An open, self-draining recess in a survey boat's deck holds a 1.2 kg pump unit and two full 1.1 kg bottles, and keeps spilled samples out of the dry hull; allow 5 g. It hangs under a deck opening of 332 x 224 mm with 20 mm corners and rests on two 4 mm stringers, 59 mm either side of the centreline, whose tops are 97 mm below the deck's underside. The bottles, 94 mm in diameter with a 10 mm radius round the foot, stand 279 mm ahead of the opening's aft edge and 54 mm off the centreline. Two 24 mm drains lie 37 mm ahead of that edge and 83 mm off the centreline, each with four M4 screws on 38 x 22 mm. A 22 mm switch neck passes the floor, and two M16 and two M12 fittings pass the aft wall. Sixty a year.

A watertight tray with rounded corners, sixty times a year, suits sheet formed over a simple plug. I use black ABS, which glues well to the deck, and count on 2.4 mm of wall after forming. The sides lean 3 degrees, so it comes off the plug; inside, the floor's corner has a 6 mm radius and the rim 5 mm.

The rim turns out into a flange that reaches 12 mm past the opening. The rim's radius takes almost 5 mm of that, so about 7 mm lies flat and is glued under the deck. The floor lies on the stringers at 97 mm, which pass almost under the bottles' middles, so the bottles' 110 N in a 5 g knock doesn't hang from thin sheet. At the floor the well is still 322 mm long, which leaves about 1 mm ahead of the bottles; their 10 mm foot radius clears the floor's 6 mm corner.

The router trims the flange, and a jig places the drilled holes. The wall fittings sit 64 mm above the floor, so water standing at a blocked drain has far to rise before it reaches them.

CAD program (CadQuery, mm):

```python
"""Well, drawn in its place in the boat: x runs forward from the stern, y to port from the centreline, z up from the keel.

The opening's aft edge is x = 508, and the deck's underside z = 280.6.
"""

import math
import cadquery as cq

DECK = 283
WALL = 2.4
UNDER_DECK = DECK - WALL
SOCKET_Z = 250
WELL_AFT, WELL_FORE, WELL_W, WELL_R, WELL_FLOOR = 508, 840, 224, 20, 186
WELL_X, WELL_L = (WELL_AFT + WELL_FORE) / 2, WELL_FORE - WELL_AFT
WELL_WALL = 2.4
WELL_DRAFT = 3
WELL_FLANGE = 12
SWITCH_AT, CHARGE_Y, VENT_Y, SERVO_SOCKET_Y = (540, -8), -48, -12, 62
SCUPPER_X = 545
SCUPPER_Y = 83
SCUPPER_BORE = 24
SCUPPER_BOLTS = [(a * 19, b * 11) for a in (-1, 1) for b in (-1, 1)]
PUMP_AT = (684, 18, 252)
HOSE_PLANE = 15.5
SUCTION_Y = PUMP_AT[1] + HOSE_PLANE
CLEAR = {2: 2.2, 2.9: 3.2, 3: 3.4, 3.5: 4, 4: 4.5, 6: 6.6}
THROUGH = 0.4  # play of a threaded neck in its panel
PORT = (0, 1, 0)
SIDES = (-1, 1)  # starboard, port

SCUPPER_HEADS = [(SCUPPER_X + dx, side * SCUPPER_Y + dy) for side in SIDES for dx, dy in SCUPPER_BOLTS]

WELL_DEPTH = UNDER_DECK - WELL_FLOOR
WELL_HOLES = [(*SWITCH_AT, 22 + THROUGH)] + [(SCUPPER_X, side * SCUPPER_Y, SCUPPER_BORE) for side in SIDES] + [(x, y, CLEAR[4]) for x, y in SCUPPER_HEADS]
WALL_HOLES = [(CHARGE_Y, 16 + THROUGH), (VENT_Y, 12 + THROUGH), (SUCTION_Y, 16 + THROUGH), (SERVO_SOCKET_Y, 12 + THROUGH)]


def outline(grow):
    """The well's opening, grown by that much all round."""
    return cq.Sketch().rect(WELL_L + 2 * grow, WELL_W + 2 * grow).vertices().fillet(WELL_R + grow)


def aft_wall():
    """The plane of the well's aft wall; its z points into the well."""
    lean = math.radians(WELL_DRAFT)
    return cq.Plane(
        origin=(WELL_AFT + (UNDER_DECK - SOCKET_Z) * math.tan(lean), 0, SOCKET_Z),
        xDir=PORT,
        normal=(math.cos(lean), 0, math.sin(lean)),
    )


def well_plug(wall):
    """The well's inside, or its outside, hanging from a slab."""
    slope, mouth = math.tan(math.radians(WELL_DRAFT)), UNDER_DECK - wall
    plug = (
        cq.Workplane("XY", origin=(WELL_X, 0, mouth))
        .placeSketch(outline(wall * (1 - slope)))
        .extrude(-WELL_DEPTH, taper=WELL_DRAFT)
        .faces("<Z")
        .edges()
        .fillet(6 + wall)
    )
    slab = cq.Workplane("XY", origin=(WELL_X, 0, mouth)).box(WELL_L + 100, WELL_W + 100, 20, centered=(True, True, False))
    rim = cq.selectors.BoxSelector(
        (WELL_AFT - 10, -WELL_W / 2 - 10, mouth - 0.01),
        (WELL_FORE + 10, WELL_W / 2 + 10, mouth + 0.01),
        boundingbox=True,
    )
    return plug.union(slab).edges(rim).fillet(5 - wall)


flange = cq.Workplane("XY", origin=(WELL_X, 0, 0)).placeSketch(outline(WELL_FLANGE)).extrude(UNDER_DECK + 1)
well = well_plug(WELL_WALL).cut(well_plug(0)).intersect(flange)

# Upright holes (x, y, diameter) through the floor
for x, y, d in WELL_HOLES:
    well = well.cut(cq.Workplane("XY", origin=(x, y, WELL_FLOOR)).circle(d / 2).extrude(6, both=True))

for y, d in WALL_HOLES:
    well = well.cut(cq.Workplane(aft_wall()).workplane(offset=1).moveTo(y, 0).circle(d / 2).extrude(-(WELL_WALL + 2)))

result = well
```
